Design a screw-drawn clamp that grips the back of a busway flange and so helps to hold up a 13.5 kg switch box indoors; 2,000 a year. Its M6 screw pulls up with 2,330 N and slides in a rail's slot, from 85 to 122 mm from the busway's centre, while the flange's edge is at 75 and its back 48.5 below the rail's top face; drawn out, the clamp must clear the flange. Looking from the screw toward the centre, the rail has an outer leg from 9 to 11.5 on the left and an inner leg at 25.5 on the right; the outer leg's lower edge is 18 below the rail's top face and free for the clamp to bear on from 94.5 outward, and flange depth varies by a millimetre or so.

The clamp bears on the outer leg's edge, so that edge sets its height. From there to the flange's back is 30.5 mm, and the hook's face is 28.5 below the top plate's upper face, so it meets the flange 2 mm early, which takes up the tolerances. The clamp then tips onto an ear that crosses the leg.

The ear runs from 10 to 18 mm behind the screw. With the flange edge 19.5 ahead, the hook gets 2,330 x 18 / 37.5 = 1,120 N, and bending beside the screw hole is 1,120 x 19.5 / 39 mm³ = 560 MPa. Bearing at the tail's end, 42 mm out, would raise that to about 800. Hence 3 mm C45, punched, folded, hardened, tempered to 37 to 39 HRC and zinc plated. So tempered it yields at about 1,000 MPa; in its usual tempered state C45 yields at about 490, and left much harder it could crack under load from the plating's hydrogen.

Starting at 10, the ear also stays on the free edge with the screw fully in. The hook reaches 35 mm, which clears the flange by 12 with the screw fully out. A drawn collar gives 5.4 mm of thread. The tail narrows to 28 and turns up at its end.

CAD program (build123d, mm):

```python
"""Left line clamp. The origin is on the screw's axis, at the top plate's upper face, 18 below the rail's top face; the hook points along +Y, to the busway's centre."""

from math import radians, tan
from build123d import *

STRAP = 2.5
PLATE = 3
RAIL_SEAT = 11
RAIL_DEEP = 18
BUSWAY_DEEP = 37.5
CLAMP_NIP = 2  # take-up: the hook meets the flange this much early, and the clamp tips onto its heel
CLAMP_W, CLAMP_EDGE, CLAMP_WEB, CLAMP_HOOK = 32, 7.5, 13.5, 35  # the last three from the screw
CLAMP_TAIL = {"load": 12, "line": 42}
CLAMP_HEEL = {"load": STRAP, "line": RAIL_DEEP}  # the tail bears under the rail's top, or an ear on its edge
CLAMP_H = {end: RAIL_SEAT + BUSWAY_DEEP - CLAMP_NIP + PLATE - heel for end, heel in CLAMP_HEEL.items()}
CLAMP_BEND_R = 4.5
CLAMP_NOTCH_D = 12
COLLAR_H = 2.4  # makes the thread as long as a full nut's
EAR_L, EAR_FROM, EAR_TO = 6, 10, 18  # close to the screw, which keeps the clamp's bending low
KICK_L, KICK_ANGLE, KICK_W = 11, 20, 28  # the turned-up end of a line clamp's tail
RIB_W, RIB_H, RIB_PITCH, RIB_MARGIN = 4, 1, 18, 14
DOWN = (Align.CENTER, Align.CENTER, Align.MAX)


def bent(points, t, r=None):
    """Section of sheet t thick along its middle line; the inside radius is r, or one thickness."""
    with BuildSketch(mode=Mode.PRIVATE) as section:
        with BuildLine():
            FilletPolyline(points, radius=(r or t) + t / 2)
        trace(line_width=t)
    return section.sketch


def between(x0, x1, y0, y1, mode=Mode.ADD):
    """A rectangle by its limits, in the open sketch."""
    with Locations(((x0 + x1) / 2, (y0 + y1) / 2)):
        Rectangle(abs(x1 - x0), abs(y1 - y0), mode=mode)


end = "line"
hand = -1
formed = True

tail, height, back = CLAMP_TAIL[end], CLAMP_H[end], CLAMP_WEB + PLATE / 2
top, bottom = -PLATE / 2, PLATE / 2 - height
kick = [(tail, top + KICK_L * tan(radians(KICK_ANGLE))), (tail - KICK_L, top)] if end == "line" else [(tail, top)]
with BuildPart() as hook:
    with BuildSketch(Plane.YZ.offset(-CLAMP_EDGE)):
        add(bent([*kick, (-CLAMP_WEB, top), (-CLAMP_WEB, bottom), (-CLAMP_HOOK, bottom)], PLATE, CLAMP_BEND_R))
    extrude(amount=CLAMP_W)
    if end == "line":
        with BuildSketch():  # the ear bears on the rail's edge
            between(-CLAMP_EDGE - EAR_L, 0, EAR_FROM, EAR_TO)
        extrude(amount=-PLATE)
        with BuildSketch():  # beyond it the tail is narrower
            between(-CLAMP_EDGE, CLAMP_W - CLAMP_EDGE - KICK_W, EAR_TO, 2 * tail)
        extrude(amount=KICK_L, both=True, mode=Mode.SUBTRACT)
    else:
        with Locations((PLATE + CLAMP_NOTCH_D / 2 - CLAMP_EDGE, -CLAMP_HOOK)):  # notch in the hook's tip
            Hole(CLAMP_NOTCH_D / 2)
    if formed:
        Cylinder((6 + PLATE) / 2, PLATE + COLLAR_H, align=DOWN)  # drawn collar, tapped M6
        Hole(6 / 2)
    if formed and end == "load":
        for face, mode in ((back, Mode.ADD), (back - PLATE, Mode.SUBTRACT)):  # embossed ribs
            with BuildSketch(Plane.XZ.offset(face)):
                with Locations((CLAMP_W / 2 - CLAMP_EDGE, -height / 2)), GridLocations(RIB_PITCH, 0, 2, 1):
                    RectangleRounded(RIB_W + 2 * RIB_H, height - 2 * (RIB_MARGIN - RIB_H), PLATE / 2 + RIB_H)
            extrude(amount=RIB_H, taper=45, mode=mode)
    if hand < 0:
        mirror(about=Plane.XZ, mode=Mode.REPLACE)

result = hook.part
```
